Wanted: the moving arm of an outdoor 100 A contact. Datum is its pivot, x along the arm, z up.

- Pivot: 7.9 mm pin, in a fork with an 18 mm slot.
- Above it is a fixed hood, 30 mm wide inside, ceiling at z = 17. Beyond x = 43 its sides end at z = 12.5. The arm lifts 3.1°.
- A coil spring, 19 mm outside, stands between that ceiling and z = −8 at x = 37. An M6 limit screw runs down its centre, with a washer below the arm.
- A braid's M6 cable lug bolts on at x = 57, z = 2, against a face at y = 18.
- A copper contact has a post 10 mm thick, from x = 113.2 to 127.8, with an M6 thread at x = 120.5, z = 3. It needs ±2 mm of height setting and an M5 backing screw at x = 136.5, entering the arm from z = −19.

The spring pushes with up to 645 N; the contact answers with 175 N at x = 137. 20,000 a year.

The arm carries both current and bending, so I cast it in aluminium bronze, which conducts well enough at this section and is strong. Investment casting forms the pockets; the holes are drilled, the lug's face is spot-faced, and both joint faces are silvered. The post's joint face, inside its pocket, is out of a spot-facer's reach and stays as cast.

The root is 17 mm wide for the fork. Under the hood the body is 29 mm wide, with 0.5 mm free each side. A round pocket locates the spring on a 3.5 mm floor with an 8.5 mm hole, so the limit screw doesn't bind as the arm tilts.

The highest stress is at that pocket: 175 N × 100 mm = 17.5 Nm on about 620 mm³, or 28 MPa. Beyond it a 20 × 16 mm beam is enough.

The post passes up through a pocket in the beam and is drawn against the front wall. The bolt's hole there is a slot with 4 mm of travel, giving the ±2 mm. A deep end plate reaches down to z = −19 and holds the M5 thread above the contact's foot.

The part in CadQuery (millimetres):

```python
"""Arm."""

import cadquery as cq

ARM_W, BEAM_W = 29, 20
ROOT_W, LUG_Y = 17, 18  # the arm's root in its fork, and the seats of the braid's lugs
SPRING_X, SPRING_SEAT, SPRING_FLOOR = 37, -8, 3.5
ARM_BOLT = (57, 2)
TIP_BOLT = (120.5, 3)
BACKING_X = 136.5
END_PLATE = [(128.5, -5), (132, -7), (132, -19, 1), (141.5, -19), (146, -21, 1), (146, -17.5, 1), (141, -14, 2), (133, 23, 1.5), (128.5, 23, 1.5)]
POST_T = 10
CONTACT_SETTING = 2  # each way, in a slot under the bolt's head
PIN_HOLE = 8
M6_CLEAR = 6.6
RUN_OUT = 1.6  # pitches drilled past a thread
PITCH = {5: 0.8}


def profile(*corners):
    """A sketch through corners (x, z), or (x, z, radius)."""
    sketch = cq.Sketch().polygon([c[:2] for c in corners + corners[:1]])
    for x, z, radius in (c for c in corners if len(c) == 3):
        sketch = sketch.vertices(cq.selectors.NearestToPointSelector((x, z, 0))).fillet(radius).reset()
    return sketch


def across(sketch, width, y=0):
    """Extrudes a side profile evenly about the plane at y."""
    return cq.Workplane("XZ", origin=(0, y + width / 2, 0)).placeSketch(sketch).extrude(width)


def round_sides(part, radius):
    """Rounds the edges of the front and back faces."""
    return part.faces("<Y or >Y").edges().fillet(radius)


def through(point, d, width):
    return cq.Workplane("XZ", origin=(0, width / 2 + 1, 0)).center(*point).circle(d / 2).extrude(width + 2)


def tapped(origin, d, depth):
    """A tapped hole that runs up from origin."""
    start = cq.Workplane("XY", origin=origin)
    drilled = start.circle((d - PITCH[d]) / 2).extrude(depth + RUN_OUT * PITCH[d], combine=False)
    return start.circle(d / 2).extrude(depth, combine=False).union(drilled)


def arm_pockets():
    """The rooms for the spring and the contact's post, open upward; the end plate's slot and claws, open forward."""
    spring_room = cq.Workplane("XY", origin=(SPRING_X - 5, 0, -4)).slot2D(31, 21).extrude(60)
    spring_seat = cq.Workplane("XY", origin=(SPRING_X, 0, SPRING_SEAT)).circle(10).extrude(10)
    post_room = across(profile((113, -6), (128, -6), (128, 56), (113, 56)), POST_T + 0.6, y=0.3)  # the post is drawn against the front wall
    slot = cq.Workplane("YZ", origin=(128, 0, 14.5)).slot2D(7.5, 5, 90).extrude(60)
    top_claws = cq.Workplane("YZ", origin=(128, 0, 23.5)).rect(17, 6).extrude(60).edges("|X").fillet(2)
    low_claws = cq.Workplane("YZ", origin=(142, 0, -19)).rect(12, 10).extrude(60)
    return spring_room, spring_seat, post_room, slot, top_claws, low_claws


def make_arm():
    floor = SPRING_SEAT - SPRING_FLOOR
    arm = across(profile((11, 8, 2), (11, -8, 2), (22, -8, 3), (25, floor, 3), (49, floor, 3), (52, -7, 3), (70, -7, 1.5), (70, 12, 1.5), (44, 12, 5), (40, 8, 5)), ARM_W)
    arm = arm.union(across(profile(*END_PLATE), ARM_W))
    arm = round_sides(arm, 0.8)
    arm = arm.union(across(profile((-8, -7.5, 7), (14, -7.5), (14, 7.5), (-8, 7.5, 7)), ROOT_W))
    arm = arm.union(across(profile((68, -5), (131, -5), (131, 11), (68, 11)), BEAM_W))
    arm = arm.union(across(profile((68, 9), (112, 9), (112, 11), (68, 11)), BEAM_W + 3))  # rim
    arm = arm.union(across(profile((44, -9), (44, -17, 1.5), (52, -13.5, 1.5), (55, -6), (50, -6)), 10))  # gusset beside the limit screw
    arm = arm.union(cq.Workplane("XZ").center(*ARM_BOLT).circle(7).extrude(-LUG_Y))
    for pocket in arm_pockets():
        arm = arm.cut(pocket)
    arm = arm.cut(cq.Workplane("XZ").center(*TIP_BOLT).slot2D(2 * CONTACT_SETTING + M6_CLEAR, M6_CLEAR, 90).extrude(BEAM_W))
    return (
        arm.cut(through((0, 0), PIN_HOLE, ROOT_W))
        .cut(through(ARM_BOLT, M6_CLEAR, 2 * LUG_Y))
        .cut(cq.Workplane("XY", origin=(SPRING_X, 0, floor)).circle(8.5 / 2).extrude(SPRING_FLOOR + 1))
        .cut(tapped((BACKING_X, 0, -19), 5, 8.5))
    )


result = make_arm()
```
